- Closes the mouth of a spring drum in an arm's lifting aid, keeps a worm wheel on it, and is the drum's second bearing.
- Datum: the worm wheel's middle plane; y runs along the drum's axis toward the mouth.
- Drum: 30.98 mm outside, bare from y = 2.5 to its mouth at y = 7. Its wall is slit, and the spring inside tends to spread it.
- Worm wheel: ends at y = 2.5, with a 31.2 mm bore.
- Arbor: 10.6 mm, greased, turns inside the drum. Its flange starts at y = 8.4, with a 0.5 mm fillet at the root.
- Spring: its edge comes to y = 6.85, and its outer hook to 15.45 mm from the axis.
- Bearing load about 50 N, slow swinging; friction robs the lift.
- 1,500 a year.

One piece has to grip outside and slide inside. Acetal does both: it runs well on a greased arbor and is springy enough for a press fit.

The skirt's bore is 30.9 mm, 0.08 mm under the drum. The spring spreads the slit wall into it, so the fit tightens under load, and the skirt in turn holds the slit together. It reaches back to y = 2.6 and leaves the wheel 0.1 mm.

The end wall is 1.3 mm thick and stops 0.1 mm from the arbor's flange, which therefore keeps the lid on. Its 10.8 mm bore is bevelled by 0.3 mm toward the flange's fillet. 50 N on about 1 mm of bearing length is under 5 MPa.

The inside corner needs a radius for strength, but the spring's hook lies just there. So the 0.65 mm fillet is sunk 0.3 mm into the end wall.

The part in CadQuery (millimetres):

```python
"""Drum lid. Pressed over the drum's mouth: it keeps the worm wheel on, and is the drum's second bearing."""

import math

import cadquery as cq

SPRING_DRUM_SEAT = 31.2
SPRING_DRUM_MOUTH = 7
LID_D, LID_T, LID_BORE, LID_TIGHT = 34.4, 1.3, 10.8, 0.08  # the spring spreads the drum's slit wall into it, and the arbor's flange, 0.1 away, keeps it on
LID_FILLET, LID_RELIEF, LID_EDGE = 0.65, 0.3, 2  # the fillet is sunk, to clear the spring's outer hook
WHEEL_W = 5
LID_SEAT_R = SPRING_DRUM_SEAT / 2 - 0.11

rim, top, bore = WHEEL_W / 2 + 0.1, SPRING_DRUM_MOUTH + LID_T, LID_SEAT_R - LID_TIGHT / 2
relief = (bore - LID_FILLET, SPRING_DRUM_MOUTH + LID_RELIEF - LID_FILLET)
relief_start = relief[0] - math.sqrt(LID_FILLET**2 - (SPRING_DRUM_MOUTH - relief[1]) ** 2)

lid = (
    cq.Workplane("XY")
    .moveTo(LID_BORE / 2, SPRING_DRUM_MOUTH)
    .lineTo(relief_start, SPRING_DRUM_MOUTH)
    .threePointArc((relief[0], relief[1] + LID_FILLET), (bore, relief[1]))
    .lineTo(bore, rim + 0.4)
    .lineTo(bore + 0.3, rim)
    .lineTo(LID_D / 2, rim)
    .lineTo(LID_D / 2 - 0.06, top)
    .lineTo(LID_BORE / 2 + 0.3, top)
    .lineTo(LID_BORE / 2, top - 0.3)
    .close()
    .revolve(360, (0, 0, 0), (0, 1, 0))
    .edges(">Y")
    .edges(cq.selectors.RadiusNthSelector(-1))
    .fillet(LID_EDGE)
)

result = lid
```
